A lab vacuum manifold has a bleed valve, opened by turning a PTFE ring anticlockwise, seen from the hose end. The ring moves outward 1 mm a turn. We need something that stops it after one turn and keeps it from coming off.

Take the shoulder at the end of the ring's spindle as zero, outward positive. The shoulder is flat to 14.6 mm diameter. Beyond it stands a nose, 12 mm across and 6 mm long, that can carry a 1 mm pitch thread of either hand from 1.5 to 5.3 mm. When shut, the ring's outer face is at -5 mm. A 20 mm sleeve stands out 3.5 mm from that face. The ring is 29 mm across and is gripped by its rim.

Your part goes on over a nipple of up to 10.6 mm, and the hose ends at +9 mm. A hand puts up to 400 N·mm on the ring. Solvents splash it, at 5 to 40 °C. Plan for 500 a year.

The ring's face must meet a stop at -4 mm, while its sleeve needs room to pass further. So this is a cup: the rim is the stop, and the floor seats on the shoulder. The recess is 4 mm deep, which puts the rim at -4 mm and leaves 0.5 mm beyond the sleeve when open. Its 20.5 mm bore clears the sleeve by 0.25 mm all round.

The thread is M12 x 1, left-handed. The opening ring drags the collar anticlockwise, which would undo a right-hand thread and tightens this one.

With friction of 0.1, a full hand presses with about 400 / (0.16 + 0.1 x 8 + 0.1 x 11.6) = 190 N. Over 3.8 mm of engaged thread that is 190 / (π x 12 x 3.8 / 2) = 2.7 MPa, easy for PP, which also bears such splashes.

At 26 mm across, the collar leaves the ring's rim standing out 1.5 mm for the fingers. It is turned from bar, which suits 500 a year, with recess and thread cut in one chucking.

The part in build123d (millimetres):

```python
"""Stop collar. z = 0 is its rim and z points outward, so the brief's zero, the spindle's shoulder, is at z = 4.

SPINDLE_END, RING_AT and COLLAR_AT count from a place on the valve 16.5 inward of that shoulder.
"""

from build123d import *

BODY_D = 26
SPINDLE_END = 16.5
NOSE_D = 12  # M12 x 1 left hand, so that the opening ring tightens its stop collar
RING_W = 11
RING_AT = 0.5
RING_LIFT = 1  # from shut to open
COLLAR_BORE = 20.5
COLLAR_L, COLLAR_EDGE = 10, 1.5
COLLAR_AT = RING_AT + RING_W + RING_LIFT


def turned(profile):
    """A solid of revolution about Z, from (diameter, z) points."""
    with BuildPart() as solid:
        with BuildSketch(Plane.XZ):
            Polygon(*[(d / 2, z) for d, z in profile], align=None)
        revolve(axis=Axis.Z)
    return solid.part


floor = SPINDLE_END - COLLAR_AT

result = turned([(COLLAR_BORE, 0), (BODY_D, 0), (BODY_D, COLLAR_L - COLLAR_EDGE), (BODY_D - 2 * COLLAR_EDGE, COLLAR_L),
               (NOSE_D, COLLAR_L), (NOSE_D, floor), (COLLAR_BORE, floor)])
```
